The lower half of a hand control in a lamp's cord holds a circuit board, 54 × 15 × 1.2 mm, with 2 mm holes 10 mm either side of its centre. Measured from the joint with the upper half, the board's underside lies 2 mm down, and parts and wires below it need 4 mm. Keys sit 5 and 15 mm either side of the centre and are pressed with up to 10 N. The upper half is 68 × 22 mm with 6 mm corners. It has four hooks 6 mm wide, 16 mm either side of the centre on both long sides, which catch 5.95 mm below the joint. At each end a soft sleeve with a 5 mm neck and a 1.7 mm groove is trapped on the joint line. Indoors; 200,000 a year.

Pressing a key must not bend the board, so ribs run across the case under it. Two stand 10 mm from the centre, which puts every key 5 mm from a rib, and two more carry the board's ends. Pegs 1.8 mm thick on the inner ribs enter the board's holes and place it without screws.

The shell is ABS, 9.5 mm deep with 1.6 mm walls, and leaves 5.9 mm under the board for parts and wires. Half-round notches at the ends take the sleeves' necks, and the wall fits their grooves.

Four windows, 6.4 mm wide, begin 5.8 mm below the joint. That gives the hooks 0.15 mm of play, so they latch even when the mouldings vary. Two slides in the mould form the windows, one for each long side.

The model, in FreeCAD:

```python
"""Case base. It lies rim down here, and is turned over in the product"""

import math

import FreeCAD as App
import Part
from FreeCAD import Vector

DRAFT = 1
RIB_DRAFT = 0.6
NECK_D = 5
RIB_T = 1.2
CASE_L = 68
CASE_W = 22
CASE_CORNER = 6
CASE_WALL = 1.6
BASE_T = 9.5
PCB_T = 1.2
PCB_Z = 7.5
PEGS = (-10, 10)
END_RIBS = (-22.3, 22.3)
HOOKS = (-16, 16)
HOOK_W = 6
HOOK_L = 6.8

Z_AXIS = Vector(0, 0, 1)


def slab(thickness, length, height, draft):
    """Slab along y, standing on z = 0, its two long sides drafted"""
    low = thickness / 2
    high = low - height * math.tan(math.radians(draft))
    y = -length / 2
    section = Part.makePolygon(
        [
            Vector(-low, y, 0),
            Vector(low, y, 0),
            Vector(high, y, height),
            Vector(-high, y, height),
            Vector(-low, y, 0),
        ]
    )
    return Part.Face(section).extrude(Vector(0, length, 0))


def case_shell(height):
    """Half of the controller's case, with its rim on z = 0"""

    def form(inset):
        h = height - inset
        radius = CASE_CORNER - inset
        top_radius = radius - h * math.tan(math.radians(DRAFT))
        # the corners' axes
        x = CASE_L / 2 - CASE_CORNER
        y = CASE_W / 2 - CASE_CORNER

        along = slab(CASE_W - 2 * inset, 2 * x, h, DRAFT).rotated(Vector(), Z_AXIS, 90)
        across = slab(CASE_L - 2 * inset, 2 * y, h, DRAFT)
        quarter = Part.makeCone(radius, top_radius, h, Vector(), Z_AXIS, 90)
        corners = [
            quarter.rotated(Vector(), Z_AXIS, 90 * turn).translated(Vector(sx * x, sy * y, 0))
            for turn, (sx, sy) in enumerate([(1, 1), (-1, 1), (-1, -1), (1, -1)])
        ]
        body = along.multiFuse([across] + corners).removeSplitter()
        top_edges = [e for e in body.Edges if e.BoundBox.ZMin > h - 0.01]
        return body.makeFillet(2.4 - inset, top_edges)

    neck = Part.makeCylinder(
        NECK_D / 2, CASE_L + 2, Vector(-CASE_L / 2 - 1, 0, 0), Vector(1, 0, 0)
    )
    return form(0).cut(form(CASE_WALL)).cut(neck)


HOOK_Y = CASE_W / 2 - CASE_WALL - 0.15  # the hooks' outer faces


def hook_window(reach=3):
    """The base's four windows for the lid's hooks."""
    y = HOOK_Y + reach / 2
    width = HOOK_W + 0.4
    return [
        Part.makeBox(
            width, reach, 1.5, Vector(x - width / 2, side * y - reach / 2, HOOK_L - 1)
        )
        for side in (1, -1)
        for x in HOOKS
    ]


seat, floor = BASE_T - PCB_Z, BASE_T - CASE_WALL
rib_h = floor - seat + 0.1

# ribs carry the board, pegs place it
ribs = [
    slab(RIB_T, CASE_W - 2 * CASE_WALL, rib_h, -RIB_DRAFT).translated(Vector(x, 0, seat))
    for x in PEGS + END_RIBS
]
posts = [
    Part.makeCone(
        1.6, 1.6 + rib_h * math.tan(math.radians(RIB_DRAFT)), rib_h, Vector(x, 0, seat)
    )
    for x in PEGS
]
pegs = [Part.makeCylinder(0.9, PCB_T, Vector(x, 0, seat - PCB_T)) for x in PEGS]

base = case_shell(BASE_T).multiFuse(ribs + posts + pegs)
for window in hook_window():
    base = base.cut(window)

result = base.removeSplitter()
Part.show(result)
```
